A ventilated outdoor box, 914 mm wide and 850 mm deep, needs a roof that drains and keeps rain at 60° from the vertical off air slots reaching 39.3 mm below the roof's top at the sides and 34 mm at front and rear. From its centre, and along the 1° slopes that it rests on, M12 shouldered eyebolts with 14 × 3 mm O-rings pass through at 419 mm sideways and 387 mm fore and aft. A porcelain bushing with a 50 mm shank stands 305 mm to the front; the shank has a keyway 9 mm wide, its floor 21 mm from the axis on the side toward the box's centre, and must not turn, and its clamp squeezes the sheet with 6 kN. Yearly need: 300.

Rain at 60° clears a lip and then falls 1 mm for every 1.73 mm inward. With 25.5 mm of overhang at the sides and a 25 mm lip, the shelter reaches 25 + 14.7 = 39.7 mm down, just past the slots. That gives 965 × 914 mm over all.

One sheet of 2.28 mm galvanised steel is laser-cut, its four lips are folded, and a ridge is then folded across the middle for the 1° fall. A folded lip would block that last bend, so a 2.5 mm slit cuts each side lip at the ridge. The slits and open corner seams lie outside the walls and need no welding.

The eyebolt holes are 20 mm, the O-ring's full outside size, so the ring seals inside the hole while the shoulder seats on metal. The bushing's 53 mm hole keeps an 8 mm tab that enters the keyway.

The part in CadQuery (millimetres):

```python
"""Roof."""

import cadquery as cq

HEAVY = 2.28
BEND_R = 2.5
SEAM = 0.2
RELIEF = 0.5
WIDTH = 914
DEPTH = 850
FLANGE = 76
EDGE = FLANGE / 2
CORNER_X, CORNER_Y = WIDTH / 2 - EDGE, DEPTH / 2 - EDGE
ROOF_L, ROOF_W, ROOF_LIP = 965, 914, 25
FALL, LIP_SLIT = 1, (14, 2.5)
EYE_RING, EYE_CORD = 14, 3  # O-ring in the roof's hole, under a collar that seats on the sheet
BUSHING_Y = -305
ROOF_HOLE = 53
KEYWAY_W, KEYWAY_R, KEY_PLAY = 9, 21, 1  # takes a tab of the roof


def pan(outline, depth, t):
    """A sheet with all its edges folded up, and relieved corners."""
    seam, relief = 2 * (t + SEAM), 2 * (t + BEND_R + RELIEF)
    corners = cq.Workplane().pushPoints(outline)
    return (
        cq.Workplane()
        .polyline(outline)
        .close()
        .extrude(depth)
        .faces("<Z")
        .edges()
        .fillet(BEND_R + t)
        .faces(">Z")
        .shell(-t)
        .cut(corners.box(seam, seam, 2 * depth))
        .cut(corners.box(relief, relief, relief))
    )


def oblong(length, width):
    return [(x * length / 2, y * width / 2) for x, y in ((-1, -1), (1, -1), (1, 1), (-1, 1))]


def roof_pan():
    """The roof upside down, before its ridge is folded."""
    eyes = (
        cq.Workplane()
        .rarray(2 * CORNER_X, 2 * CORNER_Y, 2, 2)
        .circle(EYE_RING / 2 + EYE_CORD)
        .extrude(ROOF_LIP)
    )
    slits = cq.Workplane().rarray(ROOF_L, 1, 2, 1).rect(*LIP_SLIT).extrude(ROOF_LIP)
    tab = (
        cq.Workplane()
        .center(0, BUSHING_Y + KEYWAY_R + KEY_PLAY + KEYWAY_W / 2)
        .rect(KEYWAY_W - KEY_PLAY, KEYWAY_W)
        .extrude(ROOF_LIP)
    )
    bushing = cq.Workplane().center(0, BUSHING_Y).circle(ROOF_HOLE / 2).extrude(ROOF_LIP).cut(tab)
    # The seams in the lip, outside the walls, are left unwelded
    return pan(oblong(ROOF_L, ROOF_W), ROOF_LIP, HEAVY).cut(eyes).cut(slits).cut(bushing)


roof = roof_pan()
rear_half = cq.Workplane().box(2 * ROOF_L, ROOF_W, 4 * ROOF_LIP, centered=(True, False, True))
front, rear = roof.cut(rear_half), roof.intersect(rear_half)

result = front.union(rear.rotate((0, 0, 0), (1, 0, 0), 2 * FALL))
```
